A sheet strip, 60 mm wide and 1.5 mm thick, covers the front of an instrument's column. Pressed by a hand, it would bend into the carriage that runs behind it. Design what stiffens it from behind.

- The strip is steel, and is held at 64 and 797 mm above the column's foot; between these heights it is free.
- A hand presses on its middle with 20 N.
- The carriage passes 6.5 mm behind the strip's rear face and must never be touched.
- Two brackets, centred 22 mm to each side of the middle, stand behind the strip up to 64 mm.
- A fixed plate, 0.3 mm behind the strip, starts at 750 mm.
- Fins run past both edges of the strip; from the front nothing may show beside it.
- 120 a year.

Alone, the strip would sag 20 x 733³ / (48 x 210,000 x 16.9) = 46 mm, far into the carriage. There is only 6.5 mm behind it, so a deep rib is out. I weld on a flat bar, 44 x 3 mm.

Welded together, bar and strip bend as one section of about 387 mm⁴, and the sag falls to 2 mm. The bar leaves 3.5 mm to the carriage, so 1.5 mm remains while the hand presses. If the two were only laid together, they would sag nearly 7 mm and touch.

The bar runs from 70 to 745 mm, 6 mm above the brackets and 5 mm below the fixed plate, which it would otherwise strike. At 44 mm wide it stays 8 mm inside each edge of the strip, hidden and away from the fins.

S235 welds well to the strip. The bar is laser-cut with 3 mm corner radii and powder-coated with the strip.

The model, in build123d:

```python
"""Strip stiffener."""

from build123d import *

UP = (0, 0, 1)
RIGHT = (1, 0, 0)
BACK = (0, 1, 0)


def both(half, middle=0):
    return (middle - half, middle + half)


SHEET = 1.5
STRIP_BAR_X, STRIP_BAR_T, STRIP_BAR_ZS = 22, 3, (70, 745)  # welded behind the strip


def across(axis, at):
    """The sketch plane square to an axis. Its coordinates are (y, z), (x, z) or (x, y)."""
    return {"x": Plane.YZ.offset(at), "y": Plane.XZ.offset(-at), "z": Plane.XY.offset(at)}[axis]


def push(sketch, axis, span, mode=Mode.ADD):
    """Extrudes a flat sketch along an axis, between two coordinates."""
    extrude(across(axis, min(span)) * sketch, abs(span[1] - span[0]), dir={"x": RIGHT, "y": BACK, "z": UP}[axis], mode=mode)


def outline(points):
    """A sketch through corners (u, v) or (u, v, radius)."""
    with BuildSketch() as sketch:
        Polygon(*[point[:2] for point in points], align=None)
        for u, v, radius in [point for point in points if len(point) == 3]:
            fillet(sketch.vertices().sort_by_distance((u, v, 0))[0], radius)
    return sketch.sketch


def prism(axis, points, span, mode=Mode.ADD):
    push(outline(points), axis, span, mode)


def rounded(us, vs, radius):
    """The corners of a rounded rectangle, anticlockwise."""
    return [(us[0], vs[0], radius), (us[1], vs[0], radius), (us[1], vs[1], radius), (us[0], vs[1], radius)]


with BuildPart() as bar:
    prism("y", rounded(both(STRIP_BAR_X), STRIP_BAR_ZS, 3), (SHEET, SHEET + STRIP_BAR_T))

result = bar.part
```
